The toy dog's head is two ABS shells that close from left and right. Between them, on top, sits a coloured crest, and that's your part: one per toy, 100,000 a year.

Datum: the head's middle plane, at the level of the gussets that carry the crest. Each shell has gussets 0.9 mm thick at 19 and 6 mm ahead of the datum and 2 mm behind it. From 8 mm behind, the supporting line falls backward at 40°, with a fourth gusset 21 mm down that slope. The gussets start 7 mm out from the middle. The two at 6 ahead and 2 behind have a notch 1.7 mm high just above their seats, open toward the middle and reaching 16.2 mm out.

The skull's top is about 7 mm above the datum. Its opening will follow your outline with a 0.15 mm gap, up to 30 mm wide and 62 mm long. A child may press on the crest with 50 N or try to pull it off.

The crest must carry 50 N and stay in when pulled, without screws that would show. It is a hollow ABS cap with a 1.5 mm wall, moulded with its open side down, so it draws straight upward.

Its rim follows the gussets, level in front and sloping at 40° behind. Pressed down, it stands on eight gusset ends of about 1.5 × 0.9 mm. Even if only two of them carry the hand, 50/(2 × 1.35) ≈ 19 MPa is under half of what ABS bears.

Against pulling, a tongue 12 mm long, 3.2 mm out and 1.4 mm thick stands on each side of the rim. The shells' notches close over the tongues as the head is shut. Their ends are bevelled, and the mould is gated at one of them, where the mark is hidden.

The cap stands 15.5 mm above the gussets, about 8 mm clear of the skull. A narrower, slightly lower step forms its front, and a groove 0.4 mm wide and 0.2 mm deep runs along the middle.

The model, in CadQuery:

```python
"""Crest. The brief's datum lies at z = 130; the nose points to -X, and the dog's left is -Y."""

import cadquery as cq
from math import cos, pi, sin

THIN = 1.5  # the wall
CREST_ROWS = [(102, -18, 35, 13.6, 0, 3), (116, -17.4, 34, 13.2, 0, 3), (131, -16.7, 29, 12.6, 0, 3), (141, -16, 17, 11.8, 0, 3), (145.5, -13, 3, 9, 0, 2.6), (145.5, -8, -4, 2, 0, 2)]
CREST_NOSE_ROWS = [(118, -24.7, 0, 10.6, 0, 3.5), (130, -24.2, -0.4, 10.1, 0, 3.5), (140, -23.8, -1, 9.6, 0, 3.5), (144.3, -22, -3, 8.5, 0, 3.2), (144.3, -16, -10, 2.5, 0, 2.2)]
CREST_SEAM = (0.4, 0.2)  # the line along its middle: wide, deep
CREST_RIM = [(-40, 130), (8, 130), (40, 103.5)]
CREST_RIBS = (-19, -6, 2)
TONGUE_SIZE = (12, 3.2, 1.4)  # the tongues that keep the crest from pulling out: wide, out, thick


def blend(rows, t):
    """The row at t (0 to 1) on the smooth curve that the rows guide: a clamped cubic B-spline."""
    n = len(rows)
    knots = [0] * 3 + [k / (n - 3) for k in range(n - 2)] + [1] * 3
    k = max(min(int(t * (n - 3)), n - 4), 0)
    near = [list(row) for row in rows[k:k + 4]]
    for level in (1, 2, 3):
        for j in range(3, level - 1, -1):
            a = (t - knots[k + j]) / (knots[k + j + 4 - level] - knots[k + j])
            near[j] = [p + (q - p) * a for p, q in zip(near[j - 1], near[j])]
    return near[3]


def form(rows):
    """A skin round Z as a point for each (t, angle). Rows: z, front x, back x, half width, egg (wider at the back), fullness (2 is an ellipse)."""
    def point(t, angle):
        z, x0, x1, half, egg, n = blend(rows, t)
        c, s = cos(angle), sin(angle)
        out = (abs(c) ** n + abs(s) ** n) ** (-1 / n)
        return cq.Vector((x0 + x1) / 2 + (x1 - x0) / 2 * c * out, half * s * out * (1 + egg * c * out), z)
    return point


def grown(point, t, angle, grow):
    """The point that lies grow outside the skin."""
    if not grow:
        return point(t, angle)
    normal = (point(t, angle + 0.02) - point(t, angle - 0.02)).cross(point(t + 0.004, angle) - point(t - 0.004, angle))
    return point(t, angle) + normal.normalized() * grow


def sculpt(point, grow=0.0, rings=20, spokes=28, start=1.6):
    """The solid inside a skin, lofted through rings and closed flat at both ends."""
    angles = [start + 2 * pi * k / spokes for k in range(spokes)]
    wires = []
    for i in range(rings + 1):
        t = i / rings - sin(2 * pi * i / rings) * 0.125  # closer at the ends
        ring = [grown(point, t, a, grow) for a in angles]
        if i in (0, rings):
            middle = sum(ring, cq.Vector()) / len(ring)
            normal = sum(((p - middle).cross(q - middle) for p, q in zip(ring, ring[1:])), cq.Vector()).normalized()
            ring = [p - normal * (p - middle).dot(normal) for p in ring]
        edge = cq.Edge.makeSpline(ring, periodic=True, parameters=[*angles, start + 2 * pi])
        wires.append(cq.Wire.assembleEdges([edge]))
    return cq.Workplane(obj=cq.Solid.makeLoft(wires))


def crest_form(grow):
    return sculpt(form(CREST_ROWS), grow, 16, 40).union(sculpt(form(CREST_NOSE_ROWS), grow, 16, 36), clean=False)


seam = (
    cq.Workplane("XY")
    .box(80, CREST_SEAM[0], 55)
    .translate((0, 0, 122.5))
    .cut(crest_form(-CREST_SEAM[1]))
)

# A flat tongue with bevelled edges that stands out to the left
wide, out, thick = TONGUE_SIZE
inner = CREST_ROWS[2][3]
tongue = (
    cq.Workplane("XZ", origin=(sum(CREST_RIBS[1:]) / 2, 1 - inner, CREST_RIM[0][1]))
    .polyline([(-wide / 2, 0), (wide / 2, 0), (wide / 2 - thick / 2, thick), (thick / 2 - wide / 2, thick)])
    .close()
    .extrude(out + 1)
)

# What lies above the crest's rim
over_rim = (
    cq.Workplane("XZ", origin=(0, 30, 0))
    .polyline([*CREST_RIM, (CREST_RIM[-1][0], 160), (CREST_RIM[0][0], 160)])
    .close()
    .extrude(60)
)

crest = (
    crest_form(0)
    .cut(seam)
    .union(tongue)
    .union(tongue.mirror("XZ"))
    .cut(crest_form(-THIN))
    .intersect(over_rim)
)

result = crest
```
